This shaft strokes a gear shaper's cutter up and down while it slowly turns. Heights are from its lower end, at the top of the stroke.

- Two fixed bronze bushes of 90 mm bore: 10 to 155 and 505 to 595 mm.
- Stroke: 125 mm downward, up to 444 a minute, for 10,000 hours.
- Drive: a rocking toothed sector, module 4, 20°, pitch radius 200 mm, its axis 240 mm beside the shaft's at 340 mm. At mid-stroke one of its teeth points level at the shaft, with six more below it and eight above. It must drive in every angular position.
- Load: 8 kN of cut and 1.3 kN of spring, both upward.
- Cutter holder: Morse 5 shank, drawn up by a 20 mm rod that runs out at the top.
- Turning guide: 50 mm bore, 140 mm long, lower end at 755 mm, with a 14 × 9 × 100 mm key. A washer clamps it from above.
- 40 a year.

The sector has to drive a shaft that also turns, so the rack teeth are rings cut right round it. Their pitch radius is 240 − 200 = 40 mm. The sector's tips, at 204 mm radius, dip inside the shaft's surface up to 60 mm above and below its axis, so every tooth needs a gap, not only those that drive. Seventeen gaps take its fifteen teeth over the 125 mm stroke, with one to spare at each end.

The tooth tips are 88 mm across on a shaft of 89.94 mm. They can enter the upper bush at the top of the stroke without scraping it. Teeth and bushes rub on it in up to 10,000 × 60 × 444 = 266 million strokes, so its surface must be hard. I turn it from 42CrMo4, induction harden it, and grind the outside and the taper.

The 22 mm bore passes the rod. The Morse socket is relieved to 38 mm at its inner end.

At 755 mm the shaft steps down to 50 mm for the guide. This neck ends 1 mm below the guide's top, so the washer clamps the guide and not the shaft's end.

CAD program (CadQuery, mm):

```python
"""Cutter spindle."""

import math
import cadquery as cq

KEYS = {50: (14, 9, 100, 5.5, 3.8)}  # DIN 6885: width, height, length, depth in shaft, depth in hub
PLAY = 0.04
PRESSURE = math.radians(20)
BACKLASH = 0.05
STROKE = 125
NOSE_Z = 1080
SPINDLE_D = 90
RAM_PLAY = 0.06
MORSE_D, MORSE_TAPER, MORSE_L = 44.399, 0.0526, 129.5  # Morse 5
GUIDE_Z = (1835, 1975)
MORSE_RELIEF = 38
GUIDE_BORE = 50
ROCKER_X = 240
ROCKER_Z = 1420
RACK_MODULE = 4
SECTOR_TEETH = 100
SECTOR_R = RACK_MODULE * SECTOR_TEETH / 2


def turned(corners):
    """A body of revolution about z from corners (radius, z)."""
    return cq.Workplane("XZ").polyline(corners).close().revolve(360, (0, 0, 0), (0, 1, 0))


def key_seat(d, middle):
    """Closed seat for a parallel key, DIN 6885, on the +x side of a shaft along z."""
    width, _, length, depth, _ = KEYS[d]
    return (
        cq.Workplane("YZ", origin=(d / 2 - depth, 0, middle))
        .slot2D(length, width, 90)
        .extrude(depth + 1)
    )


def make_cutter_spindle():
    """From its nose upward. Ring-shaped rack teeth let it turn while the rocker strokes it."""
    m, pitch_r, rim = RACK_MODULE, ROCKER_X - SECTOR_R, SPINDLE_D / 2
    gaps = [ROCKER_Z + STROKE / 2 - NOSE_Z + k * math.pi * m for k in range(-7, 10)]
    root, tip = pitch_r - 1.25 * m, pitch_r + m
    low, high = (math.pi * m / 4 + m * BACKLASH / 2 + (r - pitch_r) * math.tan(PRESSURE) for r in (root, tip))
    shoulder, top = (z - NOSE_Z for z in GUIDE_Z)

    # both ends have a lead-in
    body_r, guide_r, hole_r, end, lead = (SPINDLE_D - RAM_PLAY) / 2, (GUIDE_BORE - PLAY) / 2, 22 / 2, top - 1, 1
    spindle = turned([
        (hole_r, 0),
        (body_r - lead, 0),
        (body_r, lead),
        (body_r, shoulder),
        (guide_r, shoulder),
        (guide_r, end - lead),
        (guide_r - lead, end),
        (hole_r, end),
    ])

    teeth = [corner for z in gaps for corner in ((tip, z - high), (root, z - low), (root, z + low), (tip, z + high))]
    rack = turned([(rim, gaps[0] - high - 3), *teeth, (rim, gaps[-1] + high + 3)])

    # Morse 5 socket
    depth = MORSE_L + 6
    socket = turned([(0, 0), (MORSE_D / 2, 0), ((MORSE_D - MORSE_TAPER * depth) / 2, depth), (0, depth)])
    relief = cq.Workplane("XY").circle(MORSE_RELIEF / 2).extrude(depth)

    return (
        spindle
        .cut(rack)
        .cut(socket)
        .cut(relief)
        .cut(key_seat(GUIDE_BORE, (shoulder + top) / 2))
    )


result = make_cutter_spindle()
```
